The outer side of a measuring machine's cast leg has openings left by the foundry core. A cover has to close them and hide the bearing foot below. Positions are (back, up) from the leg's front line and the table.

- The leg's flat side starts at 2.8 mm back. Its rear edge is at 237 mm up to a height of about 100, then curves forward to about 158 at the top.
- Its rim has eight M3 threads: front (6.3; 100, 310, 520, 730), rear (233.7, 100), (226.7, 311.8), (205, 520.7) and (169.6, 724).
- The beam rests on the leg at 805; stay clear of it.
- The leg moves over the table without touching it.
- Loads: knees and elbows. Oil mist.
- It comes off for service.
- Our deburring drum takes pieces up to 300 mm long.
- 200 a year.

The side is flat and the panel carries nothing but a knock, so it is a plain laser-cut sheet. I choose 5052 aluminium, 2 mm thick: it doesn't rust where the coating is chipped, and screws at most about 210 mm apart up each edge keep it from drumming.

The outline follows the leg's own edge at front and rear, curve included, so no step shows. It ends about 2 mm below the beam. At the bottom it runs on past the leg to 5 mm above the table, which hides the foot and still clears the surface.

The panel has eight 3.4 mm holes, right through the 2 mm, at the thread positions listed above. Without them nothing would hold it to the leg; with them it comes off with one key. Corners are rounded to 2 mm. At almost 800 mm it is too long for the drum, so its cut edges are brushed by hand before powder coating.

The model, in build123d:

```python
"""Leg panel."""

import math
from collections import defaultdict
from build123d import *

SKIRT_Z = 5
SPAN = 700
LEG_X = (SPAN / 2, 508)
LEG = [(0, 38), (240, 38), (240, 400, 3000), (159, 810), (0, 810)]  # as cast
LEG_PANEL_T = 2
LEG_PANEL_SCREWS = [(6.3, 100), (6.3, 310), (6.3, 520), (6.3, 730), (233.7, 100), (226.7, 311.8), (205, 520.7), (169.6, 724)]  # the threads in the leg's rim
CLEARANCE = {3: 3.4}
DRAFT = 1
CUT = Mode.SUBTRACT


def sketch_of(outline):
    """The face inside an outline."""
    with BuildSketch() as sketch:
        corners = [p[:2] for p in outline]
        Polygon(*(corners if turning(outline) > 0 else corners[::-1]), align=None)
        for x, y, r in (p for p in outline if len(p) > 2 and p[2] > 0):
            fillet(sketch.vertices().sort_by_distance((x, y, 0))[0], r)
    return sketch.sketch


def turning(outline):
    return math.copysign(1, sum(a[0] * b[1] - b[0] * a[1] for a, b in zip(outline, outline[1:] + outline[:1])))


def inset(outline, wall, sides=None):
    """The outline one wall further in: all round, or only on the sides that start at the given corners."""
    moved, hand, count = [], turning(outline), len(outline)
    for k, b in enumerate(outline):
        u, v = (Vector(q[0] - p[0], q[1] - p[1]).normalized() for p, q in ((outline[k - 1], b), (b, outline[(k + 1) % count])))
        before, after = (wall * (sides is None or side % count in sides) for side in (k - 1, k))
        bend = hand * u.cross(v).Z
        corner = Vector(b[:2]) + (v * before - u * after) / bend
        r = b[2] if len(b) > 2 else 0
        moved.append((corner.X, corner.Y, max(r - min(before, after, key=abs) * math.copysign(1, bend), 0.5) if r else 0))
    return moved


def prism(axis, outline, span, mode=Mode.ADD):
    """An outline extruded along an axis. It is drawn in y z for X, in x z for Y, in x y for Z."""
    plane = {"X": Plane.YZ.offset(min(span)), "Y": Plane.XZ.offset(-max(span)), "Z": Plane.XY.offset(min(span))}[axis]
    return extrude(plane * sketch_of(outline), abs(span[1] - span[0]), dir=plane.z_dir, mode=mode)


class Bore:
    """A drilled hole: mouth, direction, diameter and depth."""

    def __init__(self, at, way, d, depth, pitch=0, core=0, through=False):
        self.at, self.way, self.d, self.depth = at, way, d, depth
        self.pitch, self.core, self.through = pitch, core, through


def drill(holes):
    cutters = []
    for hole in holes:
        plane = Plane(hole.at, z_dir=hole.way)
        cutters.append(Solid.make_cylinder(hole.d / 2, hole.depth + 0.3 * hole.through, plane))
        if hole.core:
            cutters.append(Solid.make_cylinder((hole.d - hole.pitch) / 2, hole.core, plane))
    add(cutters, mode=CUT)


HOLES = defaultdict(list)
HOLES["Leg panel"] = [Bore((LEG_PANEL_T, y, z), (-1, 0, 0), CLEARANCE[3], LEG_PANEL_T, through=True) for y, z in LEG_PANEL_SCREWS]
TAPER = math.tan(math.radians(DRAFT))
LEG_TAPER = (LEG_X[1] - LEG_X[0]) * TAPER


def flat_plate(piece, axis, outline, t):
    with BuildPart() as plate:
        prism(axis, outline, (0, t))
        drill(HOLES[piece])
    return plate.part


outline = inset(inset(inset(LEG, LEG_TAPER), SKIRT_Z - LEG[0][1] - LEG_TAPER, sides=(0,)), 4, sides=(3,))

result = flat_plate("Leg panel", "X", [(y, z, r or 2) for y, z, r in outline], LEG_PANEL_T)
```
